A pair of arms raises the brush deck of a scrubbing machine. Take the frame pivot as datum, u forward and w up.

The deck hangs on a second pivot at u = 225, w = −40, and the arm swings up 20 degrees from there. Both pivots are 12 mm pins in flanged plastic bushes, 14 mm outside and 9 long, pressed in from the outer face. A steel tube, 25.4 mm across, joins the two arms at u = 0, w = 42; it butts against their inner faces and is welded all round.

An actuator turns the tube about the frame pivot. If the deck jams, it puts in up to 230 N m, shared by both arms. The arm runs 1.5 mm inside the plates that hold the pins. It is splashed with detergent. We build 400 machines, so 800 arms a year.

Each arm may see 115 N m at its root when the deck jams. I cut it from 6.4 mm S355 plate, which also gives the bushes a seat 6.4 mm long. It tapers with the bending moment, from about 80 mm deep beside the frame pivot to about 38 at the deck. Near the root that is 95 N m / 6,600 mm³, or 14 MPa.

The root widens upward to take in the tube, so the tube's whole end lands on plate and can be welded round. A 6.6 mm hole at the tube's centre lets air out during welding.

Both bush seats finish at 14 mm. Laser cutting alone would not line up two arms after the weld has pulled them, so the seats are reamed in line across the finished pair. The laser cuts both at 13 mm, because holes cut at 14 mm would leave the reamer nothing to cut. Guided in a jig, a core drill first opens them to 13.75 mm, since a whole millimetre is too much for a reamer. The welded pair is painted before it is reamed, because detergent would rust bare S355. The outline is symmetrical in thickness, and one piece serves left and right.

CAD program (CadQuery, mm):

```python
"""Lift arm. About its frame pivot; x runs to the rear, so x = -u, and y = w."""

import cadquery as cq

T6 = 6.35
DECK_Y = -305
LINK_Y = -80
ARM_Z = 330
LINK_DROP = 40
CROSS_Z = 372

tip, cross = (DECK_Y - LINK_Y, -LINK_DROP), CROSS_Z - ARM_Z

# corners (x, y, radius)
corners = [
    (tip[0] - 13, tip[1] - 20, 16),
    (18, -15, 17),
    (22, cross + 26, 20),
    (-20, cross + 20, 20),
    (tip[0] - 19, tip[1] + 13, 16),
]

arm = cq.Workplane("XY").polyline([(x, y) for x, y, _ in corners]).close().extrude(T6)
for x, y, radius in corners:
    arm = arm.edges(cq.selectors.NearestToPointSelector((x, y, T6 / 2))).fillet(radius)

arm = (
    arm.faces(">Z")
    .workplane(origin=(0, 0, T6))
    .pushPoints([(0, 0), tip])
    .hole(13)  # bush seats, reamed in line to 14 across the welded and painted pair
    .faces(">Z")
    .workplane(origin=(0, 0, T6))
    .pushPoints([(0, cross)])
    .hole(6.6)  # vent for the weld
)

result = arm
```
